- In a compact joint drive, a crossed roller bearing and a strain wave gear share one stepped bore. This part fills the space between them and sets how firmly the bearing is held.
- Datum: the housing's open face, with depth measured inward.
- Bearing seat: 86 mm bore, 10 mm deep.
- Bearing outer ring: 78.6 x 86 mm, 8 mm wide, but possibly up to 0.12 mm under width. The inner ring, 78.4 mm across, turns.
- At the seat's floor lies the gear's fixed ring, 85 mm across. Its face has eight screw pockets, 5.8 mm wide, on a 75 mm circle.
- A flat plate is screwed over the open face and must pinch the outer ring by 0.03 to 0.05 mm.
- The part stands still, in grease.
- 160 a year.

A fixed thickness cannot work here: the bearing's width may vary by 0.12 mm, while the pinch may vary by only 0.02. A wave spring would take up the difference but let the bearing move under tilt. So each ring is ground to its own joint.

- Thickness is the seat's measured depth, less the measured bearing, plus the pinch: 10 - 8 + 0.04 = 2.04 mm nominal. A bearing 0.12 mm under width gets 2.16 mm. The depth is measured with the gear's fixed ring screwed in, since an error of more than 0.01 mm there would take the pinch out of its band.
- The blank is laser-cut from 304 stainless sheet, and both faces are ground flat and parallel.
- The 81 mm bore stays just outside the screw pockets, which reach 80.8 mm, so the ring, when centred, bears on unbroken metal. Pushed against the seat's wall, it overhangs a pocket by 0.1 mm of its 2.3 mm width, which does no harm. It also clears the turning inner ring.
- The outside is 85.6 mm. With 0.2 mm all round it drops into the seat, and nothing needs it to be centred more closely.

The model, in CadQuery:

```python
"""Spacer ring. z = 0 lies 8 mm inside the housing's open face, and z runs inward."""

import cadquery as cq

SPAR_T = 4.5
ROLLER_W = 8
SPLINE_Z = 14.5
ROLLER_TOP = SPAR_T + ROLLER_W
SPACER_BORE = 81
SPACER_OD = 85.6
PINCH = 0.04

z0 = -PINCH
z1 = SPLINE_Z - ROLLER_TOP

result = (
    cq.Workplane("XY", origin=(0, 0, z0))
    .circle(SPACER_OD / 2)
    .circle(SPACER_BORE / 2)
    .extrude(z1 - z0)
)
```
